Two round rubber cables, each 10 mm across, run along the outside of a robot's arm. Hold them at one point so that the arm's swinging and a snag on a branch don't pull at their plugs.

The arm is a flat painted plate, 42 mm wide, with an M5 thread on its centre line. Take that thread as the datum. The cables lie on the plate, 10 mm to each side of it. A small P-clip for a third cable sits on top of your part, under the same M5 × 25 screw; its strap is 1.8 mm thick. The plate is 8 mm thick.

The grip must not cut the rubber or wear through the paint. Sun, rain and mud. One per robot, 100 a year.

One screw has to hold two cables, so the part is a saddle with a groove on each side of the screw. I mill it from black acetal, which is smooth against rubber and paint and doesn't rust. For 100 pieces a mould isn't worth making.

Each groove is 10 mm wide with a round top, but only 9.6 mm deep. When the saddle is pulled down to the plate, it squeezes each cable by 0.4 mm, and the feet then stop it from crushing them.

That squeeze alone doesn't hold against a snag. It is 4% of the cable; with rubber of about 5 MPa, over the 12 mm between the grooves' rounded ends, it presses with 0.04 × 5 × 10 × 12 = 24 N, and at a friction of 0.3 on two faces each cable slips at about 14 N. A branch can pull with 100 N. So each cable also gets a 4.8 mm cable tie of black, UV-stabilised nylon pulled tight round it against each end of the saddle, four in all. They go on once the saddle is screwed down, with a tie gun set to 80 N. Their heads lie on top, where they meet the saddle over the grooves. Only the tie on the side away from the pull works, so it must hold the snag alone. At 80 N of tension it grips with about 2π × 80 × 0.3 = 151 N, and the saddle stops it.

The edges at the grooves' ends are rounded to 1 mm. Square ones would chafe and cut the rubber where the cables bend out of them. Over each groove that leaves 4.4 mm of flat end for the tie's head to stop on.

The saddle is as wide as the arm, 42 mm, which leaves 6 mm feet outside the cables. It is 14 mm long and 15 mm high, with 5.4 mm over the grooves. With the strap on top, the 25 mm screw still has the plate's full thickness of thread. The top corners are rounded to 6 mm so that branches slide off.

The model, in FreeCAD:

```python
"""Cable clamp."""

import FreeCAD as App
import Part
from FreeCAD import Vector

CLEARANCE = {2: 2.4, 3: 3.4, 4: 4.5, 5: 5.5, 6: 6.6, 8: 9}  # ISO 273 medium
CLAMP_SIZE = (14, 42, 15)
ARM_CABLE_D = 10
ARM_CABLE_Y = 10
CLAMP_BITE = 0.4  # steadies the cables; ties round them, against the saddle's ends, hold a snag
GROOVE_END_R = 1

long, wide, high = CLAMP_SIZE
clamp = Part.makeBox(long, wide, high, Vector(-long / 2, -wide / 2, 0))
corners = [e for e in clamp.Edges
           if abs(e.CenterOfMass.x) < 1e-3
           and abs(e.CenterOfMass.z - high) < 1e-3
           and abs(abs(e.CenterOfMass.y) - wide / 2) < 1e-3]
clamp = clamp.makeFillet(6, corners)

r = ARM_CABLE_D / 2
top = ARM_CABLE_D - CLAMP_BITE
for y in (-ARM_CABLE_Y, ARM_CABLE_Y):
    a = Vector(-long / 2, y - r, top - r)
    b = Vector(-long / 2, y - r, -1)
    c = Vector(-long / 2, y + r, -1)
    d = Vector(-long / 2, y + r, top - r)
    groove = Part.Wire([
        Part.makePolygon([a, b, c, d]).Edges[0],
        Part.LineSegment(b, c).toShape(),
        Part.LineSegment(c, d).toShape(),
        Part.Arc(d, Vector(-long / 2, y, top), a).toShape(),
    ])
    clamp = clamp.cut(Part.Face(groove).extrude(Vector(long, 0, 0)))

# only the grooves' edges, where the cables bend out
rim = [e for e in clamp.Edges
       if abs(abs(e.CenterOfMass.x) - long / 2) < 1e-3
       and 1 < e.CenterOfMass.z < ARM_CABLE_D
       and abs(e.CenterOfMass.y) < wide / 2 - 1]
clamp = clamp.makeFillet(GROOVE_END_R, rim)
clamp = clamp.cut(Part.makeCylinder(CLEARANCE[5] / 2, high))

result = clamp
Part.show(result)
```
